- Front of one row of two lockers in a robot's welded aluminium cabinet; two rows per robot, so 60 a year.
- Fits between end walls 676 apart, and plates 290 apart above and below.
- Datum: the row's middle. What follows is for one locker; the other is the same, turned by half a turn.
- A bar 2 thick, bent round the opening and 290 x 242 inside, is welded on from -300 to -10 across. Its rubber seal takes 2.5 inside.
- Cartons up to 260 x 235 pass.
- The door's tongue, 12 wide and 3 thick, enters at -23.5, height 0, on an arc that swings it toward the middle.
- The latch is held by M4 at (-19, ±100), the door's stay by M4 at (-235, 132.75) and (-97, 132.75).
- Rain reaches it when a door is open.

Everything here lies in one plane, so the frame is a flat 2 mm plate of 5052, laser cut, its edges broken by 0.3 where a hand meets them, then welded and powder coated with the cabinet. Plates, walls and the welded bars stiffen it; folds would only get in the way of the latches.

Each opening is 265 x 245. Its corners at -300 have a radius of 10, which matches the bar's bend; those at -35, where no bar runs, have 3. With the seal on a bar of the same height, 262.5 x 240 stays free. The opening stops at -35, so a strip remains inside the bar for the latch.

A square-edged carton of 260 x 235 needs both that height and those sharper corners. In an opening 242 high with all corners at 10, and held in the middle, its corners would run 1.5 into the seal, which is rounded to 7.5 inside, and 0.9 into the plate's corners at -35. With 245 and 3 the carton passes with 0.6 to spare across.

The bar has to grow with the opening: its designer is asked to make it 245 high inside instead of 242, or it would hang over the opening by 1.5 above and below, and the carton would still not pass: between the seal's corners and the plate's edge at -35 it would lack 1.3 across. At 245 its seal still clears the door's stay by 0.9.

The tongue's slot runs from -32 to -12: 2.5 beyond the tongue on the hinge side, but 5.5 toward the middle, where its tip swings. Only 3 mm is left between slot and opening, and 2.7 at the broken edges: the frame's thinnest spot. One pattern turned by half a turn serves both lockers, and the same plate both rows.

CAD program (FreeCAD, mm):

```python
"""Door frame, drawn flat about the row's middle. What names and comments call y (across) and z (height) are the sketch's x and y."""

import FreeCAD as App
import Part
from FreeCAD import Vector
from math import cos, radians, sin, sqrt

CLEAR = {3: 3.4, 4: 4.5, 5: 5.5, 6: 6.6, 8: 9}  # clearance holes, ISO 273 medium
EDGE_BREAK = 0.3  # cut edges that a hand meets are broken by so much before coating
COVER_STANDOFF = 6
COAMING_R = 10
CAB_L = 680
CAB_Z = 271
CEILING_Z = 855
THICK = 2
ROW_H = (CEILING_Z - CAB_Z - 2 * THICK) / 2
INSIDE = CAB_L / 2 - THICK
WINDOW_Y = (-300, -35)
WINDOW_H = 245  # passes a square-edged carton of 260 x 235 between the seal's rounded corners
WINDOW_CORNER = 3  # at the latch's side, where no bar runs
HOUSING_SCREWS = [(-19, z) for z in (-100, 100)]
DOOR_W = 320
DOOR_H = 287
DOOR_GAP = 3
HINGE_X = 212
HINGE_INSET = 12
HINGE_Y = DOOR_GAP / 2 + DOOR_W - HINGE_INSET
DOOR_OPEN = 110  # where its stay stops it, 4 degrees short of the stile
STAY_PIVOT = 70
STAY_L = 130
STAY_X = 207
STAY_Z, TRACK_H = DOOR_H / 2 - COVER_STANDOFF, 9.5
STAY_SHUT, STAY_OPEN = (STAY_PIVOT * cos(radians(a)) + sqrt(STAY_L ** 2 - (HINGE_X - STAY_X + STAY_PIVOT * sin(radians(a))) ** 2) - HINGE_Y for a in (0, DOOR_OPEN))  # the slider's y
STAY_SCREWS = [(round(y), STAY_Z - TRACK_H / 2) for y in (STAY_OPEN - 11, STAY_SHUT + 13)]
LATCH_SLOT = (-32, -12, -6, 6)  # from and to y, from and to z; longer toward the middle, where the striker's tip swings out
UP = Vector(0, 0, 1)


def between(x0, x1, y0, y1, r0, r1):
    """A rectangle by its edges, with corner radius r0 at x0 and r1 at x1."""
    arcs = [
        Part.makeCircle(r0, Vector(x0 + r0, y0 + r0, 0), UP, 180, 270),
        Part.makeCircle(r1, Vector(x1 - r1, y0 + r1, 0), UP, 270, 360),
        Part.makeCircle(r1, Vector(x1 - r1, y1 - r1, 0), UP, 0, 90),
        Part.makeCircle(r0, Vector(x0 + r0, y1 - r0, 0), UP, 90, 180),
    ]
    edges = []
    for i, arc in enumerate(arcs):
        edges += [Part.makeLine(arcs[i - 1].Vertexes[-1].Point, arc.Vertexes[0].Point), arc]
    return Part.Face(Part.Wire(edges))


opening = between(*WINDOW_Y, -WINDOW_H / 2, WINDOW_H / 2, COAMING_R, WINDOW_CORNER)  # hinge side, latch side

cuts = [face.extrude(Vector(0, 0, THICK)) for face in (opening, between(*LATCH_SLOT, 3, 3))]
cuts += [Part.makeCylinder(CLEAR[4] / 2, THICK, Vector(y, z, 0)) for y, z in HOUSING_SCREWS + STAY_SCREWS]
cuts += [cut.rotated(Vector(0, 0, 0), UP, 180) for cut in cuts]

frame = Part.makeBox(2 * INSIDE, ROW_H, THICK, Vector(-INSIDE, -ROW_H / 2, 0)).cut(cuts)

# Hands reach through the openings: their edges are broken on both faces
sheet_faces = [face for face in frame.Faces if face.BoundBox.ZLength < 0.01]
frame = frame.makeChamfer(EDGE_BREAK, [
    edge
    for face in sheet_faces
    for wire in face.Wires
    if not wire.isSame(face.OuterWire) and wire.Length > WINDOW_H
    for edge in wire.Edges
])

result = frame
Part.show(result)
```
